Under a 13 kg computer crate on a rover lies an 8 mm foam mat, and this part carries the mat on four 22 mm posts; one is needed a year. From the mat's centre (x across, y rearward), the posts and their M8 bolts stand at x = ±82 mm, y = −168 and 113 mm, the mat measures 438 × 386 mm, and cooling air must leave downward through openings of 116 × 98 mm at (0, 81) and 86 × 98 mm at (±148, 81). Two 22 mm lashing straps pass round the part at y = −140 and 88 mm, and bumps reach 3 g.

A flat sheet does this job, so I laser-cut it from 3 mm aluminium 5052-H32, 440 × 388 mm, just larger than the mat.

The air needs three openings behind the centre. I run them forward to 310 mm long, because the foam bridges them and the sheet's weight falls from 1.4 to about 0.65 kg. The 47 mm strips left between the windows lie over the posts and carry the 9 mm bolt holes.

The weakest line runs along the middle window's edge, 58 mm from the centre, where only 78 mm of sheet remains in the two end strips. At 3 g, 141 N beyond that line acts 81 mm out, and the two posts there push back with 191 N at 24 mm: 6.8 N m over 117 mm³, or 58 MPa, against about 190 for this sheet. The corners have a 10 mm radius, and the sheet is anodised. The straps bend round the lower side edges, which would chafe the webbing if they stayed square from the laser, so the lower rim is rounded to a 1 mm radius before anodising. The round goes all the way about the sheet, because the side edges run smoothly into the corners.

The part in FreeCAD (millimetres):

```python
"""Rack base."""

import FreeCAD as App
import Part
from FreeCAD import Vector

CLEARANCE = {2.5: 2.9, 3: 3.4, 4: 4.5, 5: 5.5, 6: 6.6, 8: 9, 10: 11}  # ISO 273, medium


def both(*values):
    return [sign * value for value in values for sign in (-1, 1)]


SUPPORT_Y = (-215, 66)
SUPPORT_POINTS = [(x, y) for x in both(82) for y in SUPPORT_Y]
RACK = Vector(0, -47, 0)
RACK_PLATE = (440, 388)
RACK_PLATE_T = 3
RACK_RIM_R = 1  # on the lower rim, where the lashing straps bend round it
RACK_BOLT_D = 8


def drill(shape, d, spots, depth):
    return shape.cut([Part.makeCylinder(d / 2, depth, spot) for spot in spots])


def plate(size, at=(0, 0, 0), radius=2):
    """A flat rectangle with round corners, its underside at at."""
    corner = Vector(*at) - Vector(size[0] / 2, size[1] / 2, 0)
    box = Part.makeBox(*size, corner)
    upright = [e for e in box.Edges if e.BoundBox.ZLength > size[2] / 2]
    return box.makeFillet(radius, upright)


def windows(shape, t, z, *cuts, radius=12):
    """Cuts through a plate whose underside is at z; each is a size and a middle."""
    return shape.cut([plate((*size, t), (*at, z), radius) for size, at in cuts])


base = plate((*RACK_PLATE, RACK_PLATE_T), radius=10)
rim = [e for e in base.Edges if e.CenterOfMass.z < 0.001]
base = base.makeFillet(RACK_RIM_R, rim)  # before the windows are cut, so that only the rim is rounded
base = windows(base, RACK_PLATE_T, 0, ((116, 310), (0, 5)), *[((86, 310), (x, 5)) for x in both(148)])
bolt_spots = [Vector(x, y, -1) - RACK for x, y in SUPPORT_POINTS]
base = drill(base, CLEARANCE[RACK_BOLT_D], bolt_spots, RACK_PLATE_T + 2)

result = base
Part.show(result)
```
